On the outer thigh of a leg brace, this part joins a metal guide to two cuff sheets that slide fore and aft to change the girth. From a datum on the guide's centre line, x forward and y up: the guide is held by M3 screws at x = ±17, y = -42 and 27 mm. The sheets, 2 and 3 mm thick, have slots 6.9 × 60 mm at those heights and must slide by 15 mm. Aluminium strips, 1 mm thick, lie under them, carry the screws' nuts and keep the sheets on. Two racks, 4 mm thick, reach 20 mm either side of y = 0 and stay between x = -60 and 35 mm. Their pinion, at x = -40 mm, has an 8 mm shaft into a clutch of 26 × 9 mm, with two keys 4 mm wide and 31 mm across, which must not turn under 2.7 N·m. The cuffs bring 30 N·m in their own plane. A cover needs two screw points in front. Yearly, 150.

Guide, sheets, racks and clutch all locate on this one piece. It has features on both faces, so it is sintered from PA12, without a mould.

The plate is 6 mm thick. Two keys, 45 × 6.4 mm, stand 5.6 mm below it: the two sheets and 0.6 mm of play. In a 60 mm slot a 45 mm key gives exactly 15 mm of travel. If both keys share the 30 N·m over their 38.6 mm straight length, each end takes about 390 N. The M3 screws pass through the keys.

Between them, a pocket 4.2 mm deep and 40.4 mm wide gives the racks 0.2 mm of play. On the other face a collar 7 mm high, with a 26.5 mm bore and two slots, holds the clutch by its keys.

A flange in front has two 2.3 mm pilot holes for the cover's tapping screws. Four pockets, 4.5 mm deep, save about 9 g.

The part in FreeCAD (millimetres):

```python
"""Housing base. The plate under the outer thigh guide, with two keys that stand in the cuffs' slots."""

from math import pi
import FreeCAD as App
import Part
from FreeCAD import Vector

THIGH_Y = 88
M3_CLEAR = 3.4
TAPPING_PILOT = 2.3  # for tapping screws 2.9
LEAD_IN = 0.3
SLIP, PLAY = 0.2, 0.5  # between sheets that slide on each other, and where printed or cut edges meet
BAR_T = 6
GUIDE_FLOOR = 3
LUG_X = 17
THIGH_LUGS = (-42, 27)
HOUSING_BACK, HOUSING_FRONT, HOUSING_Y = (-58, -69), 24, (-56, 56)
HOUSING_R = (12, 9, 9, 22)
BASE_T = 6
FLANGE_X = 39
FLANGE_Y = (-48, 49)
FLANGE_SCREWS = [(31, -35), (31, 37)]
BASE_POCKETS, BASE_POCKET = [(-38, -35), (0, -37), (-40, 35), (0, 37)], (22, 24, 4, 4.5)
KEY_L = 45
KEY_W = 6.4
MODULE = 1
TEETH = 17
RACK_TEETH = 25
RACK_T = 4
RACK_BACK = 11.5
KNOB_X = -40
COLLAR_D, COLLAR_H = 31.5, 7  # on the base; it holds the clutch by its keys
SHAFT_D = 8
CLUTCH_D = 26
CLUTCH_KEY = (4, 31)
REAR_T = 3
FRONT_T = 2
GUIDE_BASE = GUIDE_FLOOR + BAR_T / 2
THIGH_OUT = THIGH_Y - GUIDE_BASE
PITCH, PITCH_R = pi * MODULE, MODULE * TEETH / 2
RACK_X = {"rear": KNOB_X + 6.25 * PITCH, "front": KNOB_X + 11.25 * PITCH}
PINION_Z = RACK_T - BASE_T + SLIP
FRONT_OUT = THIGH_OUT - BASE_T - SLIP
REAR_OUT = FRONT_OUT - FRONT_T - SLIP
KEEPER_OUT = REAR_OUT - REAR_T - SLIP
KEY_SCREWS = [(x, y) for x in (-LUG_X, LUG_X) for y in THIGH_LUGS]


def outline(corners, thickness):
    """A plate through corners (x, y, radius), with its top at z = 0."""
    points = [Vector(x, y, -thickness) for x, y, radius in corners]
    plate = Part.Face(Part.makePolygon(points + points[:1])).extrude(Vector(0, 0, thickness))
    for x, y, radius in corners:
        if radius:
            middle = Vector(x, y, -thickness / 2)
            edges = [e for e in plate.Edges if e.CenterOfMass.distanceToPoint(middle) < 0.001]
            plate = plate.makeFillet(radius, edges)
    return plate


def counterbored(centres, d, z0, z1):
    """Round cutters from z0 to z1."""
    return [Part.makeCylinder(d / 2, z1 - z0, Vector(x, y, z0)) for x, y in centres]


def cover_plan():
    low, high = HOUSING_Y
    corners = [(HOUSING_BACK[0], low), (HOUSING_FRONT, low), (HOUSING_FRONT, high), (HOUSING_BACK[1], high)]
    return outline([(x, y, r) for (x, y), r in zip(corners, HOUSING_R)], BASE_T)


RACK_L = RACK_TEETH * PITCH


def flange_plan():
    return outline([(HOUSING_FRONT - 6, FLANGE_Y[0], 0), (FLANGE_X, FLANGE_Y[0], 10), (FLANGE_X, FLANGE_Y[1], 10), (HOUSING_FRONT - 6, FLANGE_Y[1], 0)], BASE_T)


def key(y, depth):
    """A key with round ends, from z = -depth to 0."""
    r = KEY_W / 2
    x = KEY_L / 2 - r
    z = -depth
    wire = Part.Wire([
        Part.LineSegment(Vector(-x, y - r, z), Vector(x, y - r, z)).toShape(),
        Part.Arc(Vector(x, y - r, z), Vector(x + r, y, z), Vector(x, y + r, z)).toShape(),
        Part.LineSegment(Vector(x, y + r, z), Vector(-x, y + r, z)).toShape(),
        Part.Arc(Vector(-x, y + r, z), Vector(-x - r, y, z), Vector(-x, y - r, z)).toShape(),
    ])
    return Part.Face(wire).extrude(Vector(0, 0, depth))


def pocket(x, y):
    length, width, radius, deep = BASE_POCKET
    x0, x1, y0, y1 = x - length / 2, x + length / 2, y - width / 2, y + width / 2
    return outline([(x0, y0, radius), (x1, y0, radius), (x1, y1, radius), (x0, y1, radius)], deep)


depth = THIGH_OUT - KEEPER_OUT
back, front = RACK_X["rear"] - RACK_L / 2 - PLAY, RACK_X["front"] + RACK_L / 2 + PLAY

base = cover_plan().fuse(flange_plan()).removeSplitter()
base = base.multiFuse([key(y, depth) for y in THIGH_LUGS]).removeSplitter()
base = base.makeChamfer(LEAD_IN, [e for e in base.Edges if abs(e.CenterOfMass.z + depth) < 0.001])

# room for the racks and the pinion
half_width = PITCH_R + RACK_BACK + SLIP
cutters = [Part.makeBox(front - back, 2 * half_width, BASE_T, Vector(back, -half_width, PINION_Z - BASE_T))]
cutters += counterbored(KEY_SCREWS, M3_CLEAR, -depth, 0)
cutters += counterbored([(KNOB_X, 0)], SHAFT_D + PLAY, -BASE_T, 0)
cutters += counterbored(FLANGE_SCREWS, TAPPING_PILOT, -BASE_T, 0)
cutters += [pocket(x, y) for x, y in BASE_POCKETS]
for cutter in cutters:
    base = base.cut(cutter)

collar = Part.makeCylinder(COLLAR_D / 2, COLLAR_H, Vector(KNOB_X, 0, 0))
collar = collar.cut(Part.makeCylinder((CLUTCH_D + PLAY) / 2, COLLAR_H, Vector(KNOB_X, 0, 0)))
key_gap = CLUTCH_KEY[0] + PLAY
collar = collar.cut(Part.makeBox(key_gap, 2 * COLLAR_D, COLLAR_H, Vector(KNOB_X - key_gap / 2, -COLLAR_D, 0)))
base = base.fuse(collar).removeSplitter()

result = base
Part.show(result)
```
